This part closes the bottom of a vacuum chamber. A lift and a bellows hang from it. Heights count from its underside, positions from its axis.

- Chamber wall: stainless tube, 300 mm bore and 312 outside, its lower end at 21. The joint is permanent and vacuum-tight.
- Lift stem: 40 across, sliding through the middle.
- Bellows: CF63 flange from below, 114 across, copper gasket, eight M8 screws on a 92.2 circle, the first at 22.5°. They reach 12 above the underside.
- Lift: about 35 kg, bears flat on the underside, outside a circle of 120. Four M8 screws at x = ±80, y = ±70 reach 11 in. Two 6 mm dowels at x = ±80, y = 0 stand 10 proud.
- 0.000001 mbar inside, air outside. No screw hole may open into the vacuum.
- Ten a year.

The screws set the thickness, not the air pressure. M8 threads 15 mm deep need core holes of almost 19, and the drill's point, which the model leaves out, goes 2 deeper. A 24 thick disc then leaves a good 3 of solid metal between them and the vacuum. Taken as a disc resting on its rim, with the stress doubled for the hole, air loads it by 2 × 1.24 × 0.1 × 150² / 24² = 10 MPa, and the lift's weight adds little.

304L welds without losing its corrosion resistance, and it is hard enough for a knife edge that bites into copper. That edge is turned into a recess 1.2 deep in the underside. Its tip stays 0.65 below the face, safe from knocks.

On top, a spigot of 299.8 and 3 high centres the chamber wall, which stands on the step round it. The rim matches the wall's 312, so the seam lies in the open.

The bore of 46 clears the stem by 3 all round. Dowel holes are 12 deep and 6.02 wide, so the lift slides on and keeps its place.

The model, in build123d:

```python
"""Chamber floor."""

import math
from build123d import *

X = Vector(1, 0, 0)
Z = Vector(0, 0, 1)
SIDES = (-1, 1)
CUT = Mode.SUBTRACT
PITCH = {3: 0.5, 4: 0.7, 5: 0.8, 6: 1, 8: 1.25, 10: 1.5, 12: 1.75}
PRESS = 0.02  # the dowel holes are so much over size
WELD_SEAT = 3  # height of the spigot that centres the chamber wall for welding
CF_BOLTS = (46.1, 8, 22.5)
CF_RECESS_R, CF_RECESS, KNIFE_R, KNIFE_DEEP, KNIFE_FLANK = 41.25, 1.2, 38.6, 0.65, 1.5
CHAMBER_R = 150
CHAMBER_WALL = 6
CHAMBER_FLOOR_T = 24
BELLOWS_BORE = 46
LIFT_BOLTS = (160, 140)
LIFT_DOWELS, DOWEL_D, DOWEL_L = (80, 2, 0), 6, 20


def at(point, up=Z, along=None):
    """A place with its z toward up and its x toward along."""
    up = Vector(up).normalized()
    along = Vector(along) if along is not None else X if abs(up.Z) > 0.999 else Z.cross(up)
    return Plane(origin=point, x_dir=along, z_dir=up).location


def polar(r, azimuth, z=0):
    return Vector(r * math.cos(math.radians(azimuth)), r * math.sin(math.radians(azimuth)), z)


def circle(r, count, start=0, z=0):
    return [polar(r, start + 360 * k / count, z) for k in range(count)]


def square(pitch_x, pitch_y, z=0):
    return [Vector(i * pitch_x / 2, j * pitch_y / 2, z) for i in SIDES for j in SIDES]


def rods(d, starts, way, length, mode=Mode.ADD):
    with Locations(*[at(p, way) for p in starts]):
        Cylinder(d / 2, length, align=(Align.CENTER, Align.CENTER, Align.MIN), mode=mode)


def drill(d, mouths, way, depth):
    rods(d, mouths, way, depth, CUT)


def tap(d, mouths, way, depth, pitch=None):
    """Blind threads: the core drill goes three pitches further."""
    pitch = pitch or PITCH[d]
    drill(d, mouths, way, depth)
    drill(round(d - pitch, 1), mouths, way, depth + 3 * pitch)


def outline(points, plane=Plane.XY, radius=0):
    with BuildSketch(plane, mode=Mode.PRIVATE) as sketch:
        with BuildLine():
            Polyline(*points, close=True)
        make_face()
        if radius:
            fillet(sketch.vertices(), radius)
    return sketch.sketch


def turned(*profile, place=Location(), mode=Mode.ADD):
    """Revolves (r, z) points about the z of a place."""
    plane = Plane(place)
    section = outline(profile, Plane(origin=plane.origin, x_dir=plane.x_dir, z_dir=-plane.y_dir))
    revolve(section, Axis(plane.origin, plane.z_dir), mode=mode)


def cf_face(place):
    """CF63 recess and knife edge in a face on z = 0 of the place."""
    turned((0, 0), (CF_RECESS_R, 0), (CF_RECESS_R, -CF_RECESS), (KNIFE_R + KNIFE_FLANK, -CF_RECESS), (KNIFE_R, -KNIFE_DEEP), (KNIFE_R, -CF_RECESS), (0, -CF_RECESS), place=place, mode=CUT)


step, rim = CHAMBER_FLOOR_T - WELD_SEAT, CHAMBER_R + CHAMBER_WALL
with BuildPart() as floor:
    turned((BELLOWS_BORE / 2, 0), (rim - 1, 0), (rim, 1), (rim, step), (CHAMBER_R - 0.1, step), (CHAMBER_R - 0.1, CHAMBER_FLOOR_T), (BELLOWS_BORE / 2, CHAMBER_FLOOR_T))
    cf_face(at((0, 0, 0), -Z))
    tap(8, circle(*CF_BOLTS) + square(*LIFT_BOLTS), Z, 15)
    drill(DOWEL_D + PRESS, circle(*LIFT_DOWELS), Z, DOWEL_L / 2 + 2)

result = floor.part
```
